A small toy aircraft has a white light in its nose. This part closes the opening in front of it: the light must shine through, but the inside should look dark when it is off.

Datum: the foremost point of the nose, on the seam between the upper and lower shell.

- The nose is bowed in plan to a 60 mm radius, which runs into corners of 9.5 mm radius 16 mm to either side of the middle.
- Opening: 35 mm wide, from 1.8 mm below the seam to 7.5 mm above it, corners 3.4 mm in radius. In the upper shell its sides run straight down to the seam, so that this shell can pass over the part.
- Shell walls: 0.7 mm below the seam, 0.8 mm above.
- Behind it, each shell has two upright stays, 12 mm to either side of the middle, with front edges 3.9 mm behind the datum.
- A screw tube, 5 mm across, has its axis 6.5 mm behind the datum, on the middle line.
- The upper shell is lowered on last. The part must then stay put without further work.
- Dry use, 5 to 35 °C; 50,000 a year.

The part must pass light, hide what lies behind and stay in place once the shells close. I mould it in smoked polycarbonate, which is clear enough for the light and tough enough for knocks on the nose.

The body is 34.8 x 9.1 mm at its widest, 0.1 to 0.2 mm clear of the opening all round; only at the sides just above the seam, where the upper shell's opening runs straight down, does the gap widen to 0.5 mm. A flange behind it reaches 0.8 mm past the opening on every side, and still 0.5 mm at those two spots. It lies between the shell walls and the stays, so it needs no screw or glue.

Pane and flange are both 1.15 mm thick and follow the bow of the nose. Their back lies 2.4 mm behind the nose surface, in front of stays and screw tube.

Fourteen upright ribs, 1.1 mm wide at 2.1 mm pitch, and one cross bar break up the view inside and stiffen the pane. The frame steps down to the pane in two stages. All front detail faces forward, so a two-part mould forms it. The flanks of ribs, bar and frame reach up to 1.4 mm into its front half, and without draft the part would cling there. So they taper by 1° toward the front, as does the flange's edge. This narrows a rib's face by 0.05 mm.

The model, in CadQuery:

```python
"""Nose grille. Smoked lens with a stepped frame, a bar and upright ribs. Its flange lies behind the walls of both shells.

The origin is the hull's centre, at the height of the seam. The nose points to -y and z is up, so the brief's datum lies at (0, -56, 0)."""

import math
import cadquery as cq

HULL_HALF, HULL_END = 23, 56  # half width and half length
NOSE_R, NOSE_CORNER, TAIL_CORNER = 60, 9.5, 8
GRILLE_W, GRILLE_LOW, GRILLE_HIGH, GRILLE_R = 35, -1.8, 7.5, 3.4
LENS_T = 1.15
GRILLE_RIBS = 14
GRILLE_PITCH = 2.1
GRILLE_FLANGE = 1.25
GRILLE_STEPS = ((1.2, 0.75), (2, GRILLE_FLANGE))  # border and depth of the frame's two steps
DRAFT, DRAFT_Y = 1, -HULL_END + 4  # all flanks taper toward the front; their sizes hold at this y


def bars(width, height, count=1):
    """Bars side by side in the middle of the window, which taper toward the front."""
    return (
        cq.Workplane("XZ", origin=(0, DRAFT_Y, (GRILLE_LOW + GRILLE_HIGH) / 2))
        .rarray(GRILLE_PITCH, 1, count, 1)
        .rect(width, height)
        .extrude(HULL_END + DRAFT_Y + 1, taper=DRAFT)
    )


def hull_plan(by):
    """The hull's outline at the seam, moved in by `by`: a bowed nose and a square tail."""
    half, end = HULL_HALF - by, HULL_END - by
    nose_y = NOSE_R - HULL_END - math.sqrt((NOSE_R - by) ** 2 - half**2)
    return (
        cq.Sketch()
        .arc((-half, nose_y), (0, -end), (half, nose_y))
        .segment((half, end))
        .segment((-half, end))
        .close()
        .assemble()
        .vertices("<Y")
        .fillet(NOSE_CORNER - by)
        .reset()
        .vertices(">Y")
        .fillet(TAIL_CORNER - by)
        .reset()
    )


def grille_window(grow=0.0, draft=DRAFT, y0=-HULL_END - 2, y1=-HULL_END + 5):
    """The opening's outline, moved out by `grow`. It narrows toward the front, or widens if the draft is negative."""
    grow += (y1 - DRAFT_Y) * math.tan(math.radians(draft))
    outline = (
        cq.Sketch()
        .rect(GRILLE_W + 2 * grow, GRILLE_HIGH - GRILLE_LOW + 2 * grow)
        .vertices()
        .fillet(GRILLE_R + grow)
        .reset()
    )
    return (
        cq.Workplane("XZ", origin=(0, y1, (GRILLE_LOW + GRILLE_HIGH) / 2))
        .placeSketch(outline)
        .extrude(y1 - y0, taper=draft)
    )


def nose_layer(outer, inner):
    """What lies between two depths under the hull's outline."""
    plane = cq.Workplane("XY", origin=(0, 0, GRILLE_LOW - 3))
    height = GRILLE_HIGH - GRILLE_LOW + 6
    core = plane.placeSketch(hull_plan(inner)).extrude(height)
    return plane.placeSketch(hull_plan(outer)).extrude(height).cut(core)


back = GRILLE_FLANGE + LENS_T
ribs = bars(1.17, GRILLE_HIGH - GRILLE_LOW - 0.6, GRILLE_RIBS)  # 1.1 wide where they meet the pane
ribs = ribs.intersect(nose_layer(-0.15, back - 0.5))

grille = grille_window(-0.1).intersect(nose_layer(0.2, back))
for border, depth in GRILLE_STEPS:
    grille = grille.cut(grille_window(-border, -DRAFT, y1=-HULL_END + 6).intersect(nose_layer(-1, depth)))
grille = (
    grille.union(grille_window(0.8, y1=-HULL_END + 7).intersect(nose_layer(GRILLE_FLANGE, back)))
    .union(ribs)
    .union(bars(GRILLE_W - 2, 1.25).intersect(nose_layer(0.5, back - 0.4)))
)

result = grille
```
